- Keeps a fogger's hot exhaust pipe in the middle of its cooling jacket.
- Pipe: stainless 304, 28 mm outside diameter; this piece moves with it.
- Jacket: 59 mm bore, much cooler than the pipe.
- The pipe is fixed 868 mm behind this point. At a 600 K rise it pushes the piece 9 mm along the jacket, and it must come back freely.
- Cooling air flows lengthwise between pipe and jacket and must get past.
- Side load: 40 N, from 0.8 kg of pipe at 5 g.
- The pipe, with this piece on it, is pulled out through the jacket for replacement.
- 60 a year.

Three arms centre a pipe and leave the rest open for air. The piece is a flat 3 mm disc of 304, the pipe's own metal, so the two weld well and grow alike.

Its outside is 58.4 mm, 0.6 mm under the jacket's bore. At a mean rise of 400 K it grows 0.4 mm and still slides; at the pipe's full 600 K it would take up all the play, so the hot fit must be tested. The 28.3 mm hole slips over the pipe for welding.

Three 40 mm cut-outs on a 76 mm circle break through the rim. They leave arms 26 mm wide at the waist, which spread to about 29 mm where they touch the jacket. A ring just under 4 mm wide remains round the pipe behind each opening. Laser cutting makes the whole outline at once, and tumbling takes off the burrs that would scrape the jacket.

The model, in CadQuery:

```python
"""Resonator star. Centres the resonator in the jacket, and lets it grow with heat."""

import cadquery as cq

WELD_PLAY = 0.3  # of a cut hole round a piece that is welded in
RING_T = 3
TUBE_T = 1.5
MUZZLE_D = 62
RESONATOR_D = 28

star = (
    cq.Workplane("XY")
    .circle((MUZZLE_D - 2 * TUBE_T - 0.6) / 2)
    .circle((RESONATOR_D + WELD_PLAY) / 2)
    .extrude(RING_T)
    .faces(">Z")
    .workplane(origin=(0, 0, 0))
    .polarArray(76 / 2, 90, 360, 3)
    .hole(40)
)

result = star
```
